A robot's screen head tilts between two upright supports on a turning neck. This one also carries the tilt motor. Positions are (rearward, up) from the tilt axis.

- A bearing, 16 outside and 5 wide, sits flush with the outer face.
- The motor bolts to the inner face by four M4 screws, 30 × 48 apart, centred 11 below its shaft. The pattern leans 8°, its low end to the rear. A bush 13 across and 1 high surrounds the shaft.
- The neck's foot block is 36 wide, centred at 17. It has two M4 threads at (17 ± 5.5, −113) and two 3 mm dowels at (17 ± 13, −113).
- A cowl lies flat on the outer face, held by M3 screws at (11, −90) and (7, −60).
- A 5 mm pin at (19, 0) stops the head.
- Loads: 300 N down on the bearing; 350 N on the pin when a guest leans on the head.
- 1,500 a year.

The bearing sets the thickness. It needs a 5 mm seat and a shoulder behind it, so 6.35 mm plate leaves 1.35 mm, with a 14 mm hole that clears the motor's bush. Aluminium 6061 cuts cleanly and holds a press fit.

The outline is laser-cut. Bearing seat, threads and dowel holes are then machined in one clamping, because they decide whether both tilt bearings share an axis. The dowels locate the plate and the screws only hold it.

Since the cowl lies on the outer face, the M4 heads for motor and foot sink into 2.5 mm counterbores. The stop pin is pressed into a hole reamed 0.03 mm under size.

The plate is 49 mm wide round the motor and narrows to 36 mm at the foot. The pin's 350 N at 19 mm and the bearing's 300 N, 17 mm ahead of the foot's middle, bring 11.8 N m there. Across the row of holes that is about 14 MPa in bending, so strength doesn't govern.

The part in CadQuery (millimetres):

```python
"""Drive cheek."""

import math
import cadquery as cq

SIDES = (-1, 1)
CLEAR = {2: 2.4, 2.5: 2.9, 3: 3.4, 4: 4.5, 5: 5.5, 6: 6.6, 8: 9}  # clearance holes
TILT_X = 59
TILT_Z = 1230
PAN_X = 76
TILT_STOP_R = 19
TILT_PIN = (5, 12)
PIN_FIT = 0.03  # stop pins sit in holes reamed so much under
TILT_BEARING = (8, 16, 5)
YOKE_Z = 1108
YOKE_FOOT = (36, 60, 15)
CHEEK_SCREWS = 11
CHEEK_DOWEL, CHEEK_DOWELS = (3, 10), 26  # two in each cheek put the tilt bearings on one axis
CHEEK_T = 6.35
CHEEK_SCREW_Z = 1117
NECK_LEAN = 8  # the tilt motor hangs toward the pan axis
COWL_SCREWS = [(70, 1140), (66, 1170)]
WORM_BOX_L = 58  # gearbox length
WORM_END = 18  # from the shaft to the gearbox's far end
WORM_BOSS = 13  # diameter of the bush round the shaft
WORM_HX = 48  # fixing holes, along the gearbox
WORM_HY = 30  # fixing holes, across


def corners(points):
    """Each corner of an outline, the ways to its two neighbours, and its radius."""
    spots = [cq.Vector(*p[:2]) for p in points]
    for k, (here, p) in enumerate(zip(spots, points)):
        yield here, (spots[k - 1] - here).normalized(), (spots[(k + 1) % len(spots)] - here).normalized(), p[2]


def outline(plane, points):
    """The closed outline with rounded corners."""
    wire = cq.Workplane(plane)
    for k, (here, back, on, radius) in enumerate(corners(points)):
        half = back.getAngle(on) / 2
        leg, crest = radius / math.tan(half), radius / math.sin(half) - radius
        start = here + back * leg
        middle = here + (back + on).normalized() * crest
        end = here + on * leg
        wire = wire.lineTo(start.x, start.y) if k else wire.moveTo(start.x, start.y)
        wire = wire.threePointArc((middle.x, middle.y), (end.x, end.y))
    return wire.close()


def grid(centre, pitch):
    return [(centre[0] + u * pitch[0] / 2, centre[1] + v * pitch[1] / 2) for u in SIDES[not pitch[0]:] for v in SIDES[not pitch[1]:]]


LIGHT_FIT = 0.008
SLIP_FIT = 0.02


def leaning(points):
    """Points about the tilt axis, turned as the neck leans."""
    c, s = math.cos(math.radians(NECK_LEAN)), math.sin(math.radians(NECK_LEAN))
    return [(x * c - y * s, x * s + y * c, *rest) for x, y, *rest in points]


CHEEK = [*[(PAN_X - TILT_X + s * YOKE_FOOT[0] / 2, YOKE_Z + 3 - TILT_Z, 2) for s in SIDES], *leaning([(24.5, -45, 40), (24.5, 19.5, 12), (-24.5, 19.5, 12), (-24.5, -45, 40)])]
CHEEK_FOOT_HOLES = grid((PAN_X - TILT_X, CHEEK_SCREW_Z - TILT_Z), (CHEEK_SCREWS, 0))
CHEEK_DOWEL_HOLES = grid((PAN_X - TILT_X, CHEEK_SCREW_Z - TILT_Z), (CHEEK_DOWELS, 0))
WORM_HOLES = leaning(grid((0, WORM_END - WORM_BOX_L / 2), (WORM_HY, WORM_HX)))
COWL_HOLES = [(x - TILT_X, z - TILT_Z) for x, z in COWL_SCREWS]
SUNK_HEAD = (8, 2.5)  # counterbore for an M4 button head
sunk = CHEEK_FOOT_HOLES + WORM_HOLES
tapped = COWL_HOLES
pinned = [(TILT_STOP_R, 0)]

# the plate and its through holes
side = (
    outline("XY", CHEEK).extrude(-CHEEK_T)
    .pushPoints([(0, 0)]).hole(WORM_BOSS + 1)
    .pushPoints(sunk).hole(CLEAR[4])
    .pushPoints(tapped).hole(3)
    .pushPoints(pinned).hole(TILT_PIN[0] - PIN_FIT)
    .pushPoints(CHEEK_DOWEL_HOLES).hole(CHEEK_DOWEL[0] + SLIP_FIT)
)

# bearing seat and screw heads, sunk from the underside
side = (
    side.copyWorkplane(cq.Workplane("XY", origin=(0, 0, -CHEEK_T)))
    .pushPoints([(0, 0)]).circle((TILT_BEARING[1] - LIGHT_FIT) / 2).cutBlind(TILT_BEARING[2])
    .pushPoints(sunk).circle(SUNK_HEAD[0] / 2).cutBlind(SUNK_HEAD[1])
)

result = side
```
